Where a drone's arm forks, three tubes of 22.2 mm outside are gripped between two flat plates. Take the tube's axis as datum: the plates' inner faces lie 20 mm above and below it. Two M3 bolts, 14.5 mm either side of the axis, pass through both plates and draw everything together. You design the piece that fills the space between one plate and the tube; a second one, turned over, does the same from the other side.

Together they must squeeze the tube and also stop it sliding or turning. The tubes have walls of 0.7 to 1.2 mm, and may be drilled up to 3.1 mm at the middle of each grip. Along the tube, keep within 18 mm. Each rotor beyond the fork lifts with 20 N. Sun, vibration and spray chemicals. 14,400 a year.

At 14,400 a year a mould is clearly right, and glass-filled nylon stays stiff under a bolt. The shape uses material only where force passes: a saddle 12 mm wide round the tube, two bolt bosses of 7.6 × 7.2 mm up to the plate, and a 2.6 mm web joining them.

Each half stops 0.3 mm short of the tube's centre plane. The 0.6 mm left between two halves lets the bolts squeeze the tube before the halves meet.

Friction alone could slip, so a pip stands in the saddle, 2.9 mm across and 0.9 mm high. It enters a 3.1 mm hole and passes right through the 0.7 mm wall.

The outside has 1 degree of draft, and the sizes above are those at the split. Over 19.7 mm of height the draft takes off 0.7 mm, so at the plate the bosses measure 6.9 × 6.5 mm and the web 1.9 mm. The bolt holes widen by the same angle from 3.4 mm at the plate toward the split, so the core pins draw from that side.

CAD program (OpenSCAD, mm):

```openscad
// Fork clamp half.

$fn = 192;

M3_CLEAR = 3.4;
TUBE_D = 22.225;
CLAMP_W = 12;
CLAMP_H = 13.5;
FORK_CLAMP_H = 20;
CLAMP_GAP = 0.6;  // left between the halves, so that the bolts squeeze the tube
CLAMP_BOLT = 14.5;  // each bolt from the tube's axis
PIP_D = 2.9;
PIP_H = 0.9;
CLAMP_BOSS = [7.6, 7.2];
CLAMP_BOSS_R = 2;
CLAMP_WEB = 2.6;
CLAMP_DRAFT = 1;
SIDES = [1, -1];
eps = 0.01;

height = FORK_CLAMP_H;
rise = height - CLAMP_GAP / 2;
taper = rise * tan(CLAMP_DRAFT);  // what each side loses from the split face to the top

// The room for a bolt, widening toward the split.
module clamp_pin(height) {
    rotate_extrude()
        polygon([
            [0, 0],
            [M3_CLEAR / 2 + height * tan(CLAMP_DRAFT), 0],
            [M3_CLEAR / 2, height],
            [M3_CLEAR / 2, height + eps],
            [0, height + eps]
        ]);
}

// A clamp's rectangular outline, from the split face up to height.
module drafted(size) {
    translate([0, 0, CLAMP_GAP / 2])
        linear_extrude(rise, scale = [1 - 2 * taper / size.x, 1 - 2 * taper / size.y])
            square(size, center = true);
}

// The same with rounded corners, which narrow with the draft.
module drafted_rounded(size, radius) {
    hull()
        for (x = SIDES, y = SIDES)
            translate([x * (size.x / 2 - radius), y * (size.y / 2 - radius), CLAMP_GAP / 2])
                cylinder(h = rise, r1 = radius, r2 = radius - taper);
}

module along_tube(radius) {
    rotate([0, 90, 0])
        cylinder(h = 2 * CLAMP_W, r = radius, center = true);
}

module at_clamp_spots() {
    for (side = SIDES)
        translate([0, side * CLAMP_BOLT, 0])
            children();
}

difference() {
    union() {
        difference() {
            union() {
                intersection() {
                    drafted([CLAMP_W, 2 * CLAMP_H + 2]);
                    along_tube(CLAMP_H - 0.1);
                }
                at_clamp_spots()
                    drafted_rounded(CLAMP_BOSS, CLAMP_BOSS_R);
                drafted([CLAMP_WEB, 2 * CLAMP_BOLT]);
            }
            along_tube(TUBE_D / 2);
        }
        translate([0, 0, TUBE_D / 2 - PIP_H])
            cylinder(h = PIP_H + 0.2, r1 = PIP_D / 2 - 0.05, r2 = PIP_D / 2);
    }
    at_clamp_spots()
        clamp_pin(height);
}
```
